Behind the patient's back a gait trainer has an upholstered pad. We need the stiff board inside it, 100 a year.

- The finished pad is 170 mm wide, 265 mm high and 30 mm thick, with 16 mm corners. A 1 mm vinyl cover wraps the board's edges.
- Foam and cover are glued to the board.
- The board lies on a metal plate 100 mm square. Four M5 screws come through that plate from behind, on a 76 mm square about the pad's centre, into pronged tee nuts with a barrel 6.5 mm across and 8 mm long.
- At the centre a screw head 21 mm across and 14 mm high stands out of the plate.
- The patient leans on the pad with 250 N.

Tee nuts need something for their prongs to bite, and the foam needs a face that takes glue. Plywood gives both, and a laser cuts the outline without a tool.

The board is 168 × 263 mm with 15 mm corners, which is the finished pad less the vinyl all round. At 9 mm thick it hides the 8 mm barrels, so the board lies flat on the metal plate. A 24 mm hole clears the screw head, which goes on into a hollow in the foam.

The board overhangs the plate by about 82 mm at top and bottom. With 250 N spread evenly, each overhang carries 78 N at 41 mm. That is 3,200 N mm on a section of 168 × 9² / 6 = 2,270 mm³, or 1.4 MPa.

CAD program (CadQuery, mm):

```python
"""Back pad board."""

import cadquery as cq

PAD_SCREW = 38
PADS = {"back": (170, 265, 30, 9), "pelvic": (260, 265, 70, 9), "hip": (110, 110, 19, 6)}  # width, height, thickness, board
PAD_CORNER, VINYL = 16, 1
TEE_NUT_D = 6.5

PAD_HOLES = [(a * PAD_SCREW, b * PAD_SCREW) for a in (-1, 1) for b in (-1, 1)]

kind = "back"

width, height, _, board = PADS[kind]
result = (
    cq.Workplane("XY")
    .rect(width - 2 * VINYL, height - 2 * VINYL)
    .extrude(board)
    .edges("|Z")
    .fillet(PAD_CORNER - VINYL)
    .cut(cq.Workplane("XY").circle(24 / 2).extrude(board))
    .cut(cq.Workplane("XY").pushPoints(PAD_HOLES).circle(TEE_NUT_D / 2).extrude(board))
)
```
